- Carries the upright lift stage of a benchtop pipetting robot on the arm's moving saddle.
- Datum: middle of the saddle's upright mounting face, which looks right.
- Saddle: M4 threads 24 mm in front and behind, 22 mm above and below. Two 5 mm dowels stay in it, 22 mm above and below; the bracket must lift off them.
- Lift: its 8 mm back plate has its rear face 10 mm behind the datum. M4 screws from behind go through it into the lift, 19 and 69 mm to the right, 4 mm below and 56 mm above.
- The lift's body starts 10 mm to the right and covers the saddle's front threads.
- Pressing on tips pushes up with 330 N, 96 mm in front and 44 mm to the right.
- The arm's foot lies 44 mm below.
- 15 to 30 °C, wiped with ethanol; 200 a year.

The bracket has to join two faces at right angles, so it is one piece milled from 6061-T6 and left bare: a 10 mm plate on the saddle and a 10 mm leg behind the lift.

- **Plate:** 10 mm fills the space beside the lift's body. The front screws lie under that body, so their 4 mm heads sink into 4.5 mm counterbores. The rear ones lie behind the leg, in the open, and need none.
- **Height:** 96 mm, from 30 mm below the datum to 66 mm above. That takes in the saddle's lower screws and the lift's upper ones, and stays 14 mm above the arm's foot.
- **Leg:** it reaches 75 mm out, past the far screws. The tip force acts 111 mm in front of its middle and twists it with 330 × 0.111 = 37 N m. Across the screw holes that is 37,000 / (87 × 10² / 3) = 13 MPa, which is low for this alloy.
- **Dowel holes:** reamed to 5.02 mm, so the bracket slides off the pins. A 5 mm m6 pin may measure 5.012 mm, which leaves 0.008 mm, and the holes' spacing must match the saddle's as closely. So bracket and saddle are clamped together and reamed through at 4.98 mm, the saddle's press fit; then the bracket's holes alone are opened to 5.02 mm, and the two parts stay a pair.

The part in FreeCAD (millimetres):

```python
"""Lift bracket."""

import FreeCAD as App
import Part
from FreeCAD import Vector

DOWN = Vector(0, 0, -1)
FRONT = Vector(1, 0, 0)
RIGHT = Vector(0, 1, 0)
CLEAR = {2: 2.4, 2.5: 2.9, 3: 3.4, 4: 4.5, 5: 5.5}
CAP_HEAD = {2: 3.8, 2.5: 4.5, 3: 5.5, 4: 7, 5: 8.5}


def grid(xs, ys, zs):
    return [Vector(x, y, z) for x in xs for y in ys for z in zs]


def both(size, middle=0):
    return middle - size, middle + size


def pos(x=0, y=0, z=0):
    return App.Placement(Vector(x, y, z), App.Rotation())


STAGE_W = 68
SADDLE_L = 62
SADDLE_TOP = 46
SADDLE_TAPS = grid(both(24), both(22), [SADDLE_TOP])
DOWELS = grid([0], both(22), [SADDLE_TOP])
DOWEL_D = 5
DOWEL_SLIP = DOWEL_D + 0.02
MOUNT_Y = both(25)
STEP_T = 24
LEG_T = 10
LEG_BACK = 10
ARM_X, ARM_Y, LIFT_X, LIFT_Z = 85, 246, 135, 217
ARM_Z = SADDLE_TOP + STEP_T + STAGE_W / 2
HEAD_Y = ARM_Y + SADDLE_TOP + LEG_T + STAGE_W / 2
BACK_T = 8
ARM_STAGE = App.Placement(Vector(ARM_X, ARM_Y, ARM_Z), App.Rotation(FRONT, DOWN, RIGHT, "ZXY"))
LIFT_STAGE = App.Placement(Vector(LIFT_X, HEAD_Y, LIFT_Z), App.Rotation(DOWN, RIGHT, FRONT, "ZXY"))
ARM_SADDLE = ARM_STAGE * pos(x=LIFT_X - BACK_T + LEG_BACK - ARM_X)
LIFT_MOUNTS = grid((57, 117), MOUNT_Y, [0])


def within(place, points):
    return [place.multVec(p) for p in points]


def block(xs, ys, zs):
    return Part.makeBox(xs[1] - xs[0], ys[1] - ys[0], zs[1] - zs[0], Vector(xs[0], ys[0], zs[0]))


def holes(points, d, depth, face):
    """Holes sunk from points on a face that looks the given way."""
    return [Part.makeCylinder(d / 2, depth, p, face * -1) for p in points]


def counterbored(points, size, depth, sink, face):
    return holes(points, CLEAR[size], depth, face) + holes(points, CAP_HEAD[size] + 0.6, sink, face)


LIFT_BRACKET = pos(*within(ARM_SADDLE, [Vector(0, 0, SADDLE_TOP)])[0])

on_plate, zs = LIFT_BRACKET.inverse() * ARM_SADDLE * pos(z=LEG_T), (-30, 66)

bracket = block(both(SADDLE_L / 2), (0, LEG_T), zs)
bracket = bracket.fuse(block((-LEG_BACK - LEG_T, -LEG_BACK), (0, LEG_T + STAGE_W - 3), zs)).removeSplitter()

cutters = holes(within(on_plate, SADDLE_TAPS[:2]), CLEAR[4], LEG_T, RIGHT)
cutters += counterbored(within(on_plate, SADDLE_TAPS[2:]), 4, LEG_T, 4.5, RIGHT)  # these lie under the lift stage
cutters += holes(within(on_plate, DOWELS), DOWEL_SLIP, LEG_T, RIGHT)
cutters += holes(within(LIFT_BRACKET.inverse() * LIFT_STAGE, LIFT_MOUNTS), CLEAR[4], BACK_T + LEG_T, FRONT)
for cutter in cutters:
    bracket = bracket.cut(cutter)

result = bracket.removeSplitter()
Part.show(result)
```
